- End plate of a slanting tube that ties a drive pedestal to the front leg across from it.
- Tube: 60.3 mm round, 3.2 mm wall, rising at 26.6° from level. Its cut end stands upright and is welded all round to this piece's centre.
- Pedestal: a flat upright plate with four M10 threads, 90 mm apart along the machine and 64 in height, centred on the tube.
- Worst case: the leg's foot hangs free, and the tube carries 0.75 kN about 470 mm out.
- The other end of the tube is closed by its weld as well.
- The bolts must go in after welding, from the tube's side.
- 20 a year.

Bolt heads have to clear a tube that is welded on first. The slanting tube leaves an ellipse 60 wide and 67 high on the pad, and the bolts stand outside its corners, so a socket reaches them.

If the foot hangs free, 0.75 kN x 470 mm makes 0.35 kN m. Over the 64 mm between bolt rows that is 5.5 kN, or 2.8 kN a bolt. The plate bends over some 24 mm from bolt to tube. In 9.5 mm S235, with 50 mm of width working, that is about 90 MPa.

The pad is 126 x 100 mm with 10 mm corners, which leaves 18 mm from each bolt's centre to the edge. Holes are 11 mm. A fifth one in the middle vents the tube, which would otherwise be sealed while it is welded.

The part in CadQuery (millimetres):

```python
"""Brace pad."""

import cadquery as cq

T10 = 9.53
CLEAR = {3: 3.4, 4: 4.5, 5: 5.5, 6: 6.6, 8: 9, 10: 11, 12: 13.5, 16: 17.5, 18: 19, 20: 22}
BRACE_PAD = (126, 100)
BRACE_GRID = (90, 64, 2, 2)

pad = (
    cq.Workplane("XY")
    .rect(*BRACE_PAD)
    .extrude(T10)
    .edges("|Z")
    .fillet(10)
)

pad = (
    pad.cut(cq.Workplane("XY").rarray(*BRACE_GRID).circle(CLEAR[10] / 2).extrude(T10))
    .cut(cq.Workplane("XY").circle(CLEAR[10] / 2).extrude(T10))  # the middle one vents the tube
)

result = pad
```
